Eight soft suction lines hang in a reagent bottle and would float or curl up. Design the weight that keeps their ends together at the bottom.

- Each line, 2.5 mm outside, is pushed over a stainless tube 1.6 mm in diameter and 21 long, with a 3 x 1 mm collar at its lower end. Your part holds the eight tubes upright, with no glue. The line's grip at the top stops them dropping out.
- It passes a bottle neck of 30 mm bore.
- The inlets should be close to the bottom without being shut by it.
- Between runs it stands upright across a groove 15 mm wide in a flat deck, and drips into it.
- It meets buffers, alcohols and dilute acids, and is autoclaved at 121 °C.

500 a year.

The material must sink, resist the reagents and grip steel tubes without glue. PVDF does all three: at about 1.8 g/cm³ it sinks, and unfilled it stretches. A 1.6 mm tube in a 1.55 mm hole strains the rim by 3.2 %, well below yield; a glass-filled plastic could crack there.

It is a moulded cup, 20 mm in diameter and 15.5 high, which passes the neck with 10 mm to spare. The 3 mm floor holds the tubes on a circle of 5.5 mm radius. That puts them 4.2 apart, so the collars clear each other by 1.2 mm. The 2.5 mm wall adds weight round the lines. A 3 mm hole in the middle lets the cup fill and drain.

Two curved feet, 2.5 high, leave the inlets 1.5 mm above the bottom. They stand at the rim, so they reach over the groove's edges, and the gaps between them let liquid in.

Everything draws in one direction; walls and feet have 1° of draft.

CAD program (CadQuery, mm):

```python
"""Sinker. A cup whose floor holds a steel tube for each inlet line; its two feet keep them off the bottom of the reagent bottle."""

import math

import cadquery as cq

CHANNELS = 8
ANCHOR_DRAFT = 1
SINKER_D = 20
SINKER_H = 15.5
SINKER_R = 5.5
SINKER_WALL, SINKER_FLOOR, SINKER_FEET, SINKER_DRAIN = 2.5, 3, (2, 2.5, 8), 3  # its feet: thickness, height, and the gap between them
CANNULA_HOLE = 1.55

r, (foot, rise, gap) = SINKER_D / 2, SINKER_FEET

cavity = (
    cq.Workplane("XY", origin=(0, 0, SINKER_FLOOR))
    .circle(r - SINKER_WALL)
    .extrude(SINKER_H, taper=-ANCHOR_DRAFT)
    .faces("<Z")
    .edges()
    .fillet(1)
)
sinker = cq.Workplane("XY").circle(r).extrude(SINKER_H, taper=ANCHOR_DRAFT).cut(cavity)

feet = cq.Workplane("XY")
for drop, inset in ((0, 0), (rise, rise * math.tan(math.radians(ANCHOR_DRAFT)))):
    outer, inner, x = r - inset, r - foot + inset, gap / 2 + inset
    y_outer, y_inner = math.sqrt(outer**2 - x**2), math.sqrt(inner**2 - x**2)
    feet = (
        feet.workplane(offset=-drop)
        .moveTo(x, -y_outer)
        .threePointArc((outer, 0), (x, y_outer))
        .lineTo(x, y_inner)
        .threePointArc((inner, 0), (x, -y_inner))
        .close()
    )
feet = feet.loft(combine=False)
sinker = sinker.union(feet).union(feet.mirror("YZ"))

holes = (
    cq.Workplane("XY")
    .circle(SINKER_DRAIN / 2)
    .polarArray(SINKER_R, 0, 360, CHANNELS)
    .circle(CANNULA_HOLE / 2)
    .extrude(SINKER_H)
)

result = sinker.cut(holes)
```
